Twelve of these close into the stator ring of a servo motor, each wound singly beforehand, so 360,000 are needed a year. Measured from the motor axis, each covers 30°, faces a ten-pole rotor 36.1 mm across and 30 mm long, carries 56 turns of 0.83 mm wire over 0.2 mm slot liners, and holds a cap on either end by two 1.46 mm pegs at 35.2 mm, 3 mm to each side of the middle; one of the twelve also takes a 1.5 mm earth pin between the pegs. Resin is moulded round the ring and has bolt notches reaching in to 38.9 mm and tie screw holes reaching in to 38.5 mm, the field alternates at up to 375 Hz (4,500 / 60 x 5), and peak torque pulls each tooth sideways with 17 N on average (3.8 N m / 0.0185 m / 12).

A field that alternates 375 times a second would heat solid steel, so the segment is a 30 mm stack of 0.35 mm electrical steel sheets, stamped and interlocked. Without interlocks the sheets would leave the tool loose, so two round ones of 1 mm hold them, on the tooth's middle line at 24 and 29 mm from the motor axis, with 2 mm of tooth to each side. Each sheet's dimples stand 0.2 mm into the sheet behind it. The rearmost sheet is pierced through instead, so that nothing stands out under the caps and one stack parts from the next in the tool. All sheets share one outline, so one tool makes all twelve segments, and the earth pin's hole is in every one.

The bore radius of 18.5 mm leaves 0.45 mm to the rotor. With a tooth 5 mm wide, half a slot has 58.8 mm², of which the 56 wires' copper fills 30.3 mm², or 52%. The yoke carries half the tooth's flux and so wants at least 2.5 mm; about 2.8 mm is left beside the peg holes. One peg hole is round and locates the cap. The other is a 1.9 x 1.5 mm slot that takes up errors in the pegs' pitch.

A 0.8 mm radius tongue on one side enters a groove in the next segment. A groove of 0.8 mm too would leave no play for sliding the segments together or for their faces to meet, so its radius is 0.82 mm, which leaves 0.02 mm all round the tongue. The outer corners are cut back 0.4 mm, which forms a groove for a laser seam. At 37.2 mm radius the core keeps 1.7 mm of resin at the notches and 1.3 mm, the least, at the tie screw holes.

CAD program (CadQuery, mm):

```python
"""Core segment. The motor axis is Z and the tooth lies along +X; z = 0 is the motor's flange face, 22.7 mm in front of the stack."""

from math import cos, degrees, hypot, radians, sin, tan
import cadquery as cq

TEETH, STACK, STACK_Z = 12, 30, -22.7
BORE_R, SHOE_X, YOKE_X, CORE_R = 18.5, 19.9, 32.8, 37.2
TOOTH_W, SLOT_MOUTH, TONGUE_R, GROOVE_R, SEAM = 5, 3, 0.8, 0.82, 0.4
PEG_D, PEG_X, PEG_Y, PEG_SLOT = 1.5, 35.2, 3, 1.9
LINER_T = 0.2
SHEET_T, INTERLOCK_D, INTERLOCK_H = 0.35, 1, 0.2
INTERLOCKS = [(24, 0), (29, 0)]
HALF_PITCH = 180 / TEETH
STACK_END_Z = STACK_Z - STACK


def polar(r, angle):
    return r * cos(radians(angle)), r * sin(radians(angle))


def make_core_segment():
    half = radians(HALF_PITCH)
    shoe = polar(BORE_R, HALF_PITCH - degrees(SLOT_MOUTH / 2 / BORE_R))
    side = [shoe, (SHOE_X, SHOE_X * tan(half) - SLOT_MOUTH / 2), (SHOE_X, TOOTH_W / 2), (YOKE_X, TOOTH_W / 2), (YOKE_X, YOKE_X * tan(half)), polar(CORE_R, HALF_PITCH)]
    other_side = [(x, -y) for x, y in reversed(side)]
    joint_r = (YOKE_X / cos(half) + CORE_R) / 2
    return (
        cq.Workplane("XY", origin=(0, 0, STACK_END_Z))
        .polyline(side)
        .threePointArc((CORE_R, 0), other_side[0])
        .polyline(other_side[1:], includeCurrent=True)
        .threePointArc((BORE_R, 0), shoe)
        .close()
        .extrude(STACK)
        .edges("|Z")
        .filter(lambda e: abs(abs(e.Center().y) - TOOTH_W / 2) < 0.01)
        .fillet(2 * LINER_T)
        .edges("|Z")
        .filter(lambda e: hypot(e.Center().x, e.Center().y) > CORE_R - 0.01)
        .chamfer(SEAM)
        # for the earth pin, and for the peg that locates each cap
        .pushPoints([(PEG_X, 0), (PEG_X, -PEG_Y)])
        .circle(PEG_D / 2)
        .cutBlind(STACK)
        # the other peg only keeps the cap from turning
        .pushPoints([(PEG_X, PEG_Y)])
        .slot2D(PEG_SLOT, PEG_D, 90)
        .cutBlind(STACK)
        .pushPoints([polar(joint_r, HALF_PITCH)])
        .circle(TONGUE_R)
        .extrude(STACK)
        .pushPoints([polar(joint_r, -HALF_PITCH)])
        .circle(GROOVE_R)
        .cutBlind(STACK)
        # interlocks: the rearmost sheet is pierced, and the next one's dimples partly fill its holes
        .pushPoints(INTERLOCKS)
        .circle(INTERLOCK_D / 2)
        .cutBlind(SHEET_T - INTERLOCK_H)
        # the front sheet shows the hollows of its dimples
        .faces(">Z")
        .workplane()
        .pushPoints(INTERLOCKS)
        .circle(INTERLOCK_D / 2)
        .cutBlind(-INTERLOCK_H)
    )


result = make_core_segment()
```
